Twelve thin leads come down in the middle of a moving stage. They have to be held where they enter the base, so that no pull reaches their plugs. This part holds four of them against one flat of a central hub.

- Hub flat: 24 mm from the stage's axis, 10 mm high, standing on the base's top face.
- Two M3 threads in the flat, 6 mm deep, 7.5 mm either side of its middle and 4.5 mm above the base.
- Leads: 3 mm jackets, running vertically along the flat, 12.5 and 17.5 mm either side of the middle. They continue through holes in the base below.
- Grip the jackets without cutting them; they flex above the clamp.
- Stay within 48 mm of the stage's axis and no higher than the hub. In front of one clamp the base's earth terminal comes in to 48.5 mm; it goes on after that clamp and comes off before it.
- Fit and remove from the side, with the stage standing.
- 450 a year.

The leads lie against a flat, so the clamp is a segment of a 95 mm disc whose straight side closes on that flat. I mill it from 6061-T6.

Four vertical notches take the leads. Each is 3.2 mm wide and 2.8 mm deep, so a 3 mm jacket is squeezed by 0.2 mm against the hub and has room to spread sideways. A 0.5 mm chamfer at the top gives the flexing jacket no sharp edge to bend over.

The notches are cut into a 5 mm back, which also takes the screws. An M3 x 10 then reaches 5 mm into the 6 mm thread. The rest is hollowed from below to a 2.5 mm rim and a 1.5 mm roof. Two 6 mm holes through the rim let the 5.5 mm screw heads and the key in from the side.

The model, in CadQuery:

```python
"""Cable clamp."""

import math

import cadquery as cq

EDGE, LEAD_IN = 0.3, 0.5
CLEAR = {1.6: 1.7, 2: 2.4, 2.5: 2.9, 3: 3.4}  # clearance holes, ISO 273
POCKET_R = 4.5
HUB_D, HUB_T, HUB_FLAT = 95, 10, 24
CLAMP_SCREWS, CLAMP_SCREW_Z = 15, 4.5
CLAMP_WALL, CLAMP_BACK, CLAMP_HOLLOW_DEPTH, CLAMP_ACCESS_D = 2.5, 5, 8.5, 6
LEAD_D, LEAD_PLACES = 3, (-17.5, -12.5, 12.5, 17.5)
LEAD_NOTCH_W, LEAD_GRIPPED = LEAD_D + 0.2, LEAD_D - 0.2  # a clamp presses the jacket out of round and leaves it its whole section


def segment(diameter, chord, corner):
    radius = diameter / 2
    half = math.sqrt(radius**2 - chord**2)
    return (
        cq.Sketch()
        .segment((chord, half), (chord, -half))
        .arc((chord, -half), (radius, 0), (chord, half))
        .assemble()
        .vertices("<X")
        .fillet(corner)
    )


def clamp_outline():
    return segment(HUB_D, HUB_FLAT, LEAD_IN)


def clamp_hollow():
    return segment(HUB_D - 2 * CLAMP_WALL, HUB_FLAT + CLAMP_BACK, POCKET_R)


clamp = (
    cq.Workplane("XY")
    .placeSketch(clamp_outline())
    .extrude(HUB_T)
    .faces(">Z")
    .edges()
    .chamfer(EDGE)
)
clamp = clamp.cut(cq.Workplane("XY").placeSketch(clamp_hollow()).extrude(CLAMP_HOLLOW_DEPTH))

leads = [(HUB_FLAT, y) for y in LEAD_PLACES]
notches = (
    cq.Workplane("XY")
    .pushPoints(leads)
    .slot2D(2 * LEAD_GRIPPED, LEAD_NOTCH_W)
    .extrude(HUB_T)
)
# the jacket bends over a chamfer
lead_ins = (
    cq.Workplane("XY", origin=(0, 0, HUB_T))
    .pushPoints(leads)
    .slot2D(2 * (LEAD_GRIPPED + LEAD_IN), LEAD_NOTCH_W + 2 * LEAD_IN)
    .extrude(-LEAD_IN, taper=45)
)
clamp = clamp.cut(notches).cut(lead_ins)

clamp = (
    clamp.copyWorkplane(cq.Workplane("YZ", origin=(HUB_D / 2, 0, CLAMP_SCREW_Z)))
    .pushPoints([(side * CLAMP_SCREWS / 2, 0) for side in (-1, 1)])
    .cboreHole(CLEAR[3], CLAMP_ACCESS_D, 3 * CLAMP_WALL, HUB_D / 2)
)

result = clamp
```
